We need a lid for the top of a quadcopter's canopy, opened by hand to reach a USB socket and a video module. Heights are from the canopy's lower edge, y from craft centre toward the tail, mm.

The recess runs from y = 9 to 81.6 and is 53.8 wide at y = 59; its ledge lies 1.4 under the canopy's skin. The ledge is open for 7.6 at x = ±8 along the rear edge, so something may reach under the canopy there.

At the front a gap 12 wide begins at y = 5.4, bounded by a finger recess whose floor is 1.3 thick with its underside at 20.9. The lid must hold there and let go at a fingertip's push.

A 25 mm fan centred at y = 55, top at 21.2 with its screws, needs an air outlet. The lid mustn't rattle or fly off in the air stream. Full sun, dry weather. Quantity: 10,000 a year.

No separate hinge or catch is needed if the lid brings both. It is moulded in ASA, for the sun, with a 1.3 mm wall that follows the canopy's curve and a gap of 0.2 mm all round.

Two tongues, 7 mm wide at x = ±8, reach just over 1 mm under the canopy and hold the rear edge. At the front a U-shaped spring hangs down, with legs 1.1 mm thick. A barb on its free leg hooks 0.8 mm under the finger recess. A single straight leg would have to take all of that travel; in a U both legs bend, and the strain in each is lower. Pushed back, the latch frees the front, and the lid tips up on its tongues and lifts out.

With nothing to press on it the lid would rattle: between the ledge and its catches it can move up and down by 0.3 mm at the front and 0.2 mm at the rear. So four pads of soft polyurethane foam, 2 x 10 mm and 0.8 mm thick, lie between its edge and the ledge, two at y = 31 and two at y = 59. They press the lid up until barb and tongues bear without play; it then stands 0.2 mm proud of the canopy at the front and 0.1 mm at the rear. The ledge reaches only 3 mm under the lid, and pads 2 mm wide leave a rim along the lid's edge. Each pad is stuck into a pocket 0.3 mm deep in the lid's underside, which leaves a wall of 1 mm there. The foam then has 0.5 to 0.6 mm of room; the bare gaps of 0.2 to 0.3 mm would crush it. With foam that gives 15 kPa at this squeeze, the four press with 1.2 N on a lid that weighs 5 g.

A slot 4.5 mm wide runs from y = 56 through the rear edge and opens over the rear half of the fan. The latch's flanks lean 3°, so the mould shuts on them with little wear.

The part in CadQuery (millimetres):

```python
"""Hatch."""

import math
import cadquery as cq

WALL, DRAFT = 1.3, 1
SHUT_OFF = 3
SHUT_SLOPE = math.tan(math.radians(SHUT_OFF))
CANOPY_FOOT = 4.6
CANOPY = [(96, 57, 19.5, 0.24, 0), (84, 57, 22, 0.24, 0), (72, 54.5, 23.6, 0.26, 0), (60, 48.2, 24.5, 0.32, 0), (48, 41.4, 25, 0.42, 0),
          (36, 36.8, 25.2, 0.52, 0), (24, 33.7, 25.2, 0.58, 0), (12, 32, 25, 0.6, 0.01), (0, 31.7, 24.7, 0.6, 0.03), (-12, 32.3, 24.3, 0.58, 0.05),
          (-24, 33.7, 23.8, 0.56, 0.08), (-36, 36.2, 23.2, 0.55, 0.1), (-48, 39.7, 22.6, 0.54, 0.12), (-60, 39.9, 21.9, 0.53, 0.12),
          (-72, 36.4, 21, 0.52, 0.12), (-84, 33, 20, 0.52, 0.12), (-96, 30, 19, 0.52, 0.12), (-108, 28, 18, 0.52, 0.12)]
HATCH = [(0, 81.6), (12.7, 80.7), (21, 78.2), (25.3, 72.5), (26.9, 59), (26.3, 44), (23.2, 30), (16.7, 18), (10.4, 11.6), (6.2, 9)]
SEAM = 0.2
LEDGE_PLAY = 0.1
SLOT_W, SLOT_END = 4.5, 56
TONGUE_X, TONGUE_W, TONGUE_FROM, TONGUE_TO, TONGUE_Z = 8, 7, 78, 82.5, 16.5
LATCH_W, LATCH_T, LATCH_GAP, LATCH_TOP, LATCH_DEPTH, LATCH_CATCH = 11.6, 1.1, 2.3, 24.4, 12.4, 0.8
LATCH_Y = HATCH[-1][1] - LATCH_GAP - LATCH_T  # outer face of the free leg
DIMPLE_FLOOR = 22.2
PADS = [(24.8, 59, 0), (21.1, 30.7, 20)]  # foam pads of 2 x 10 x 0.8 on the ledge, on both sides: x, y, and the edge's angle off lengthwise
POCKET_W, POCKET_L, POCKET_DEPTH = 2.4, 10.4, 0.3  # each is stuck into a pocket


def tapered(xs, ys, z0, z1, draft=DRAFT):
    """A block with these limits at z0 that narrows toward z1 by its draft (or widens, if that is negative)."""
    w, l = max(xs) - min(xs), max(ys) - min(ys)
    d = abs(z1 - z0) * math.tan(math.radians(draft))
    return (
        cq.Workplane("XY", origin=(sum(xs) / 2, sum(ys) / 2, z0))
        .rect(w, l)
        .workplane(offset=z1 - z0)
        .rect(w - 2 * d, l - 2 * d)
        .loft(ruled=True)
    )


def inward(a, b):
    """The inward normal of a side of a half outline, which runs clockwise."""
    return cq.Vector(b[1] - a[1], a[0] - b[0]).normalized()


def canopy_section(y, half, top, full, ridge, depth):
    """A section of the canopy, depth under its skin."""
    flank = cq.Edge.makeBezier([
        cq.Vector(0, y, top),
        cq.Vector(0.48 * half, y, top - 0.48 * half * ridge),
        cq.Vector(0.92 * half, y, CANOPY_FOOT + full * (top - CANOPY_FOOT)),
        cq.Vector(half, y, CANOPY_FOOT),
    ])
    steps = [k / 8 for k in range(9)]
    pts = [flank.positionAt(t) + flank.tangentAt(t).cross(cq.Vector(0, -depth, 0)) for t in steps]
    pts[0] = cq.Vector(0, y, top - depth)
    left = [cq.Vector(-p.x, y, p.z) for p in pts]
    return cq.Wire.assembleEdges([
        cq.Edge.makeSpline(left[::-1], parameters=steps),
        cq.Edge.makeSpline(pts, parameters=steps),
        cq.Edge.makeLine(pts[-1], left[-1]),
    ])


def crown(depth):
    """The canopy before its ends are cut, depth under its skin."""
    return cq.Workplane(obj=cq.Solid.makeLoft([canopy_section(*row, depth) for row in CANOPY]))


def hatch_face(z, grow=0.0):
    """The plan of the hatch's recess, grown all round."""
    line = [(-HATCH[1][0], HATCH[1][1]), *HATCH, (2 * HATCH[-1][0] - HATCH[-2][0], 2 * HATCH[-1][1] - HATCH[-2][1])]
    pts = [cq.Vector(*b) - (inward(a, b) + inward(b, c)).normalized() * grow for a, b, c in zip(line, line[1:], line[2:])]
    pts = [(-p.x, p.y) for p in pts[:0:-1]] + [(p.x, p.y) for p in pts]
    return cq.Workplane("XY", origin=(0, 0, z)).spline(pts).close()


tip, foot, hook = HATCH[-1][1] + SEAM, LATCH_TOP - LATCH_DEPTH, DIMPLE_FLOOR - WALL - 0.2
back, barb, inner = tip + LATCH_T, LATCH_Y - SEAM - LATCH_CATCH, LATCH_Y + LATCH_T
under = [(barb, hook - 0.5), (LATCH_Y + 0.1, hook - 2.5), (LATCH_Y + 0.3, foot + 1.1), (LATCH_Y + 1.3, foot), (back - 1.3, foot), (back - 0.3, foot + 1.1), (back, LATCH_TOP - 0.6)]
gap = [(tip, LATCH_TOP - 0.6), (tip - 0.3, foot + 1.6), (tip - 0.8, foot + LATCH_T), (inner + 0.8, foot + LATCH_T), (inner + 0.3, foot + 1.6), (inner + 0.05, LATCH_TOP)]
flanks = tapered((-LATCH_W / 2, LATCH_W / 2), (0, 15), LATCH_TOP + 1, foot - 1, SHUT_OFF)
tongues = [tapered((x - TONGUE_W / 2, x + TONGUE_W / 2), (TONGUE_FROM, TONGUE_TO), TONGUE_Z + 6, TONGUE_Z) for x in (-TONGUE_X, TONGUE_X)]
pockets = [
    tapered((-POCKET_W / 2, POCKET_W / 2), (-POCKET_L / 2, POCKET_L / 2), 15, 25)
    .rotate((0, 0, 0), (0, 0, 1), -s * turn)
    .translate((s * x, y, 0))
    for x, y, turn in PADS for s in (-1, 1)
]


def latch(*corners):
    return (
        cq.Workplane("YZ", origin=(-LATCH_W, 0, 0))
        .polyline(corners)
        .close()
        .extrude(2 * LATCH_W)
        .intersect(flanks)
    )


outer = crown(0).intersect(hatch_face(10, -SEAM).extrude(30))
under_shell = crown(WALL + LEDGE_PLAY)
for tongue in tongues:
    outer = outer.union(tongue.intersect(under_shell))  # they reach under the shell
outer = outer.union(latch(*under, *gap, (LATCH_Y + 0.05, LATCH_TOP), (LATCH_Y, hook), (barb, hook)))  # the U-spring with its barb
slot = cq.Workplane("XY", origin=(0, SLOT_END + 20, LATCH_TOP - 6)).slot2D(40, SLOT_W, 90).extrude(10)
outer = outer.cut(slot)

room = crown(WALL)
pocket_floor = crown(WALL - POCKET_DEPTH)
for pocket in pockets:
    room = room.union(pocket.intersect(pocket_floor))  # for the foam pads
tongue_floor = crown(2 * WALL + LEDGE_PLAY)
for tongue in tongues:
    room = room.cut(tongue.cut(tongue_floor))
room = room.cut(latch(*under, (back, 30), (barb - (30 - hook) * SHUT_SLOPE, 30), (barb, hook)))

result = outer.cut(room)
```
